The welded top frame of a service robot needs a member across each end, 400 a year in total. Its two side members are steel tubes 20 mm high whose inner faces are 427.6 mm apart; top and bottom should be flush with them.

A deck rests on top, and a visitor's bag could put 100 N on the middle of this member. Under the rear one hangs a 2 mm bracket that locates the rear cover, held by M4 screws through slots 100 mm either side of the middle. The screws come from below, and there is no reaching inside once the frame is welded. I'd like one part for both ends. The frame is powder coated after welding.

Square S235 tube, 20 x 20 x 3 mm, sawn to 427.6 mm, fits between the side members flush at top and bottom and welds to them directly.

The bracket's screws decide the wall. With the inside closed off there can be no nuts, so two M4 threads are tapped in the lower wall, 100 mm either side of the middle. Three millimetres gives about four turns, enough for a light cover.

Strength is no issue: 100 N in the middle gives 100 x 427.6/4 = 10.7 N m, about 15 MPa at the weakest section. That section is at the middle, where a 4 mm hole runs through top and bottom. Welding seals both ends, and the hole lets hot air out during welding and in the coating oven.

Both ends of the frame use the same piece; at the front the threads stay empty, which costs less than keeping two parts apart.

CAD program (CadQuery, mm):

```python
"""End tube."""

import cadquery as cq

HALF_W = 235
SKIN_T = 1.2
WALL_Y = HALF_W - SKIN_T
CATCH_SCREWS_Y = (-100, 100)
TUBE = 20
TUBE_WALL = 3
TUBE_R = 4.5
TUBE_VENT = 4
FRAME_SPAN = 2 * (WALL_Y - TUBE)


def frame_tube(length):
    bore = TUBE - 2 * TUBE_WALL
    outer = cq.Workplane("XY").box(length, TUBE, TUBE).edges("|X").fillet(TUBE_R)
    inner = cq.Workplane("XY").box(length, bore, bore).edges("|X").fillet(TUBE_R - TUBE_WALL)
    return outer.cut(inner)


vent = cq.Workplane("XY").circle(TUBE_VENT / 2).extrude(TUBE, both=True)
catch_screws = (
    cq.Workplane("XY", origin=(0, 0, -TUBE / 2))
    .pushPoints([(y, 0) for y in CATCH_SCREWS_Y])
    .circle(4 / 2)
    .extrude(TUBE / 2)
)

tube = frame_tube(FRAME_SPAN).cut(vent).cut(catch_screws)

result = tube
```
